The worm shaft of a hand-cranked rotary table needs a bearing that also lets the fitter move the worm about 0.1 mm towards its wheel, to take up backlash.

Datum is the outer face of a 10 mm thick holder plate, z outward. Plate and housing behind it have a 24 mm bore, whose axis lies 1 mm above the worm's. The shaft's journal is 11.97 mm. A 20.3 mm shoulder on it thrusts outward at z -40, and a 24 mm bronze washer thrusts inward at z +10. Oil arrives from above at z -17 through a 3 mm hole. An M5 grub screw in the plate, at z -5, also from above, must hold the setting. A 35 mm dial turns on the shaft's axis just beyond the washer face and needs a fixed mark to be read against.

Thrust is 220 N either way, at hand speed. 3,000 a year.

Turning a bush with an offset bore moves the worm without slides or shims. The offset is 1 mm, so the worm's axis falls where the gears need it; about 6 degrees of turn then gives 0.11 mm of movement. Cast iron bar runs well against a steel journal with oil and takes the thrust on its end faces.

The outside is 23.97 mm and the bore a reamed 12 mm, which leaves 5 mm of wall on the thin side, and 3.6 mm under the deepest groove. The body reaches z -40 and the collar z +10, giving a 50 mm long bearing.

A vee groove at z -5 takes the grub screw on both flanks, so the screw locks the bush at any angle and keeps it from sliding. At z -17 an oil groove, with a 3 mm hole through the thick side, feeds the shaft in every setting. The collar is 33 mm, so even with its 1 mm offset it never stands proud of the dial. One flute on it is the reading mark.

The model, in CadQuery:

```python
"""Eccentric bush. Its origin is under its collar. Turning it moves the worm into the wheel."""

import cadquery as cq

PLAY = 0.03
CHAMFER = 0.5
TICK_D, TICK_DEEP, TICK_LONG = 1, 0.15, 5.5  # the reading mark is a round flute
BOSS_FACE = 50
OIL_D = 3
OIL_RING_DEEP = 1
BUSH_OIL_AT = 43
WORM_L = 24
NECK_L = 5
THRUST_L = 3
SHAFT_D = 12
BUSH_D = 24
ECCENTRIC = 1
VEE_W, VEE_DEEP = 3, 1.4  # its grub screw bears on both flanks of this groove
HOLDER_T = 10
COLLAR_L = 10
DIAL_D = 35
BUSH_AT = WORM_L / 2 + NECK_L + THRUST_L
COLLAR_AT, COLLAR_D = BOSS_FACE + HOLDER_T, DIAL_D - 2 * ECCENTRIC


def groove(d, z, width, deep, edge=CHAMFER):
    """Corners of a groove in diameter d, with its middle at z and chamfered edges."""
    r, z0, z1 = d / 2, z - width / 2, z + width / 2
    points = [(r, z0 - edge), (r - edge, z0), (r - deep, z0), (r - deep, z1), (r - edge, z1), (r, z1 + edge)]
    return list(dict.fromkeys(points))


d, end = BUSH_D - PLAY, BUSH_AT - COLLAR_AT
oil_z = BUSH_OIL_AT - COLLAR_AT

bush = (
    cq.Workplane("XZ")
    .polyline([
        (0, end),
        (d / 2 - CHAMFER, end),
        (d / 2, end + CHAMFER),
        *groove(d, oil_z, OIL_D, OIL_RING_DEEP),
        *groove(d, -HOLDER_T / 2, VEE_W, VEE_DEEP, VEE_DEEP),
        (d / 2, 0),
        (COLLAR_D / 2 - CHAMFER, 0),
        (COLLAR_D / 2, CHAMFER),
        (COLLAR_D / 2, COLLAR_L - CHAMFER),
        (COLLAR_D / 2 - CHAMFER, COLLAR_L),
        (0, COLLAR_L),
    ])
    .close()
    .revolve(360, (0, 0, 0), (0, 1, 0))
)

shaft_bore = cq.Workplane("XY", origin=(-ECCENTRIC, 0, end - 1)).circle(SHAFT_D / 2).extrude(COLLAR_L - end + 2)
bush = bush.cut(shaft_bore)

oil_plane = cq.Plane(origin=(0, 0, oil_z), xDir=(0, 0, -1), normal=(1, 0, 0))
bush = bush.cut(cq.Workplane(oil_plane).circle(OIL_D / 2).extrude(BUSH_D))

# the dial is read here
tick = (
    cq.Workplane("XY", origin=((COLLAR_D + TICK_D) / 2 - TICK_DEEP, 0, COLLAR_L))
    .circle(TICK_D / 2)
    .extrude(-TICK_LONG)
)
bush = bush.cut(tick)

result = bush
```
